A robotic mower looks ahead through a small camera with three lamps, mounted outside its sealed nose wall. This housing holds and shelters them. Datum: centre of the pod's place on the wall, z outward, y up, mm.

- Wall: flat, facing 3° downward; two screws of 2.9 come through it at x ±27; a 15 mm cable hole at the centre. A foam gasket is squeezed to 1.4.
- Camera: 42 × 28 × 12; lens 12 in diameter, 5 below centre; lamps 10 × 5, at 12 pitch, from 7 to 12 above centre.
- Clear window: 46 × 32 × 1.5, to lie flush in front.
- Moving skins beside it leave 90 of width.
- Sun, rain, hose water, wet grass.
- 15,000 a year.

It faces the sun and the hose all season, so I mould it in ASA, as a box open toward the wall and parted at its rim. It is 68 × 38 and stands 18 mm off the wall, with side walls of 2.35 and 4° of draft. The 68 mm leaves 11 mm to the moving skins on each side.

The front wall is 3.5 thick. The window sinks 1.5 into it, and the camera bears on its back. Two slots, one for the lamps and one for the lens, leave a 3 mm bar between them.

The screws come from inside the mower, so nothing shows in front. They bite in two bosses that reach the wall itself, while the rim ends 1.4 short of it; tightening therefore sets the gasket's squeeze. Beside the lens the box steps back to a depth of 10.

CAD program (OpenSCAD, mm):

```openscad
/* Camera pod. */

$fn = 96;
eps = 0.01;

SMALL_PILOT = 2.3;
SMALL_BOSS_D = 6.5;
POD = [68, 38];
POD_R = 8;
POD_DRAFT = 4;
POD_FILLET = 2;
POD_DEPTH = 18;
POD_SCREW_Y = 27;
POD_GAP = 1.4;
POD_WINDOW = [46, 32];
POD_WINDOW_T = 1.5;
POD_STEP = [26, 4, 10];  // beside the lens the pod steps back: from x, below y, to this depth

screws = [POD_SCREW_Y, -POD_SCREW_Y];

// The limits x0, x1, y0, y1 of a rectangle about the origin.
function centred(size) = [-size[0] / 2, size[0] / 2, -size[1] / 2, size[1] / 2];

// A round boss or hole of diameter d at z0 that narrows by draft toward z1.
module post(x, y, z0, z1, d, draft = 1) {
    high = abs(z1 - z0);
    translate([x, y, z0])
        mirror([0, 0, z1 < z0 ? 1 : 0])
            cylinder(h = high, r1 = d / 2, r2 = d / 2 - high * tan(draft));
}

// A boss of diameter d at its face, with draft toward its root.
module boss(x, y, face, root, d) {
    post(x, y, face, root, d, -0.7);
}

// Puts its child at the centre of each corner's radius and spans them.
module span_corners(box, radius) {
    hull()
        for (x = [box[0] + radius, box[1] - radius], y = [box[2] + radius, box[3] - radius])
            translate([x, y, 0]) children();
}

// The rounded rectangle at z0, moved outward by grow and drawn to z1; it narrows by draft on the way.
module slab(box, radius, z0, z1, draft = 1, grow = 0) {
    span_corners(box, radius)
        post(0, 0, z0, z1, 2 * (radius + grow), draft);
}

// The outside of the pod, with its top edge rounded.
module pod_body() {
    z = POD_DEPTH - POD_FILLET;
    r = POD_R - (z - POD_GAP) * tan(POD_DRAFT) - POD_FILLET / cos(POD_DRAFT);
    steps = 24;
    span_corners(centred(POD), POD_R)
        rotate_extrude()
            polygon(concat(
                [[0, POD_GAP], [POD_R, POD_GAP]],
                [for (i = [0 : steps])
                    let (a = POD_DRAFT + (90 - POD_DRAFT) * i / steps)
                    [r + POD_FILLET * cos(a), z + POD_FILLET * sin(a)]],
                [[0, POD_DEPTH]]
            ));
}

module pod_cavity(wall) {
    difference() {
        slab(centred(POD), POD_R, POD_GAP - wall, POD_DEPTH - wall * 1.6, POD_DRAFT, -wall);
        pod_steps(wall);
    }
}

// They leave the lamp's housing wider than the camera's.
module pod_steps(wall = 0) {
    for (side = [0, 1])
        mirror([side, 0, 0])
            slab([POD_STEP[0], POD[0], -POD[1], POD_STEP[1]], 2,
                 POD_STEP[2] - wall, POD_DEPTH + 1, -2, wall);
}

difference() {
    union() {
        difference() {
            pod_body();
            pod_steps();
            pod_cavity(2.2);
        }
        for (x = screws)
            boss(x, 0, 0, POD_STEP[2] - 1, SMALL_BOSS_D);
    }

    // window recess, and the openings behind it
    slab(centred(POD_WINDOW), 4, POD_DEPTH + 1, POD_DEPTH - POD_WINDOW_T, 1, 0.2);
    slab([-19, 19, 6, 13], 2, POD_DEPTH, POD_DEPTH - 5, 0);
    slab([-19, 19, -13, 3], 3, POD_DEPTH, POD_DEPTH - 5, 0);

    // screw pilots
    for (x = screws)
        post(x, 0, -eps, POD_STEP[2] - 2, SMALL_PILOT, 0.5);
}
```
